- In a robot arm this link hangs on the upper arm's twist drive and holds the elbow drive square to it.
- Datum: elbow axis x through the origin, z up toward the shoulder.
- Twist drive: output face down at z = 114, centred on y = 18, 50 mm across, pilot 20, six M4 on a 38 mm circle with gaps at ±y. Screws go in from below.
- Elbow drive: flange 70 mm across, seated at x = 4; 56 mm barrel toward -x; six M3 on a 63 mm circle.
- A 5 mm cable leaves the twist drive's 10 mm bore and must come out toward -x.
- Two cover halves screw on from front and back, M3, at y = 5 and 31, z = 84.
- Loads: 57 N m peak about either axis; 43 N m sideways near the top.
- 600 a year.

The two drives sit square to each other, so the link is a ring for one and a foot for the other, with a flat stem between. Ring and stem are one 12 mm plate, and the foot is 7 mm thick. It is milled from a 7075-T6 billet.

The stem stands right under the foot's middle, between x = -8 and 4. The drive's screw pattern leaves gaps at ±y, just where the stem lies, so all six heads can be reached beside it.

The cable comes down onto the stem's top edge. A window 16 by 22 mm lets it out to the side and leaves two legs of 11 by 12 mm. Twist torque puts 57 / 0.027 = 2.1 kN across each. Over half the window's height that is 88 MPa, or about 120 beside the cover's screw holes. The sideways 43 N m can add 43,000 / 384 = 112 there: together about half the yield. Generous radii join stem and ring. The part is anodised.

The model, in OpenSCAD:

```openscad
// Elbow link.

$fn = 180;
eps = 0.01;

ELBOW_OFFSET = 18;
CLEAR = 4.5;  // for the M4 output screws
PLAY = 0.04;
LEAD_IN = 0.4;

// The joint drive, size 20
gear_d = 70;
barrel = 56;
ring_screws = [63, 3, 6];  // bolt circle, thread, count
output_d = 50;
output_screws = [38, 4];  // bolt circle, thread
pilot = 20;
tube = 12;
PILOT_HEIGHT = 1.5;

// A link with a foot on one drive and, square to it, a ring for the next: its axis is x, and the foot lies up z.
FOOT_T = 7;
STEM_HALF = 19;
seat = 4;
thick = 12;
height = 114;
cover_screws = [[ELBOW_OFFSET + 13, 84], [ELBOW_OFFSET - 13, 84]];

x0 = seat - thick;
x1 = seat;
under = height - FOOT_T;
left = ELBOW_OFFSET - STEM_HALF;
right = ELBOW_OFFSET + STEM_HALF;
lip = 3.4;
foot_fillet = 3.2;
ring_r = gear_d / 2 + 1;
ring_fillet = 11;

// Stands a (y, z) profile across x, with its extrusion running toward +x.
module across_x(x) {
    translate([x, 0, 0]) rotate([90, 0, 90]) children();
}

// Fitted bore, with its lead-in; it goes down from its mouth at z = 0.
module fitted_bore(d, depth) {
    translate([0, 0, -depth]) cylinder(d = d, h = depth + eps);
    translate([0, 0, -2 * LEAD_IN])
        cylinder(d1 = d - 2 * LEAD_IN, d2 = d + 2 * LEAD_IN + 2 * eps, h = 2 * LEAD_IN + eps);
}

module stem_outline() {
    offset(r = -foot_fillet) offset(delta = foot_fillet)
        polygon([
            [-STEM_HALF, 0], [STEM_HALF + ELBOW_OFFSET * 0.9, 0], [right, 20],
            [right, under], [right + lip, under], [right + lip, height],
            [left - lip, height], [left - lip, under], [left, under], [left, 20]
        ]);
}

// The inner corner where the stem's straight side meets the ring.
module ring_corner() {
    u = left - ring_fillet;
    v = sqrt(pow(ring_r + ring_fillet, 2) - u * u);
    difference() {
        polygon([[0, 0], [left, v], [u, v]]);
        translate([u, v]) circle(ring_fillet);
    }
}

module side() {
    circle(ring_r);
    stem_outline();
    ring_corner();
}

// The bore and tapped holes that take a cartridge's housing.
module cartridge_seat() {
    across_x(x1) fitted_bore(barrel, thick + eps);
    across_x(x0 - eps)
        for (k = [0 : ring_screws[2] - 1])
            rotate(180 / ring_screws[2] + 360 * k / ring_screws[2])
                translate([ring_screws[0] / 2, 0, 0])
                    cylinder(d = ring_screws[1], h = thick + 2 * eps);
}

// The recess, cable hole and screw holes with which a link sits on a cartridge's output.
module output_seat() {
    translate([0, ELBOW_OFFSET, 0]) {
        translate([0, 0, height]) fitted_bore(pilot + PLAY, PILOT_HEIGHT + 0.5);
        translate([0, 0, under - 5]) cylinder(d = tube - 2, h = FOOT_T + 5 + eps);
        // Six of eight places: the two gaps clock the link and let its cable out.
        for (angle = [0, 45, 135, 180, 225, 315])
            rotate(angle) translate([output_screws[0] / 2, 0, under - eps])
                cylinder(d = CLEAR, h = FOOT_T + 2 * eps);
    }
}

module cable_way() {
    across_x(x0 - eps) linear_extrude(thick + 2 * eps)
        translate([ELBOW_OFFSET - 8, under - 22])
            offset(r = 3.5) translate([3.5, 3.5]) square([16 - 7, 22 - 7]);
}

module stem_link() {
    difference() {
        union() {
            across_x(x0) linear_extrude(thick) side();
            translate([0, ELBOW_OFFSET, under]) cylinder(d = output_d - 2, h = FOOT_T);
        }
        cartridge_seat();
        output_seat();
        cable_way();
        across_x(x0 - eps)
            for (spot = cover_screws)
                translate(spot) cylinder(d = 3, h = thick + 2 * eps);
    }
}

stem_link();
```
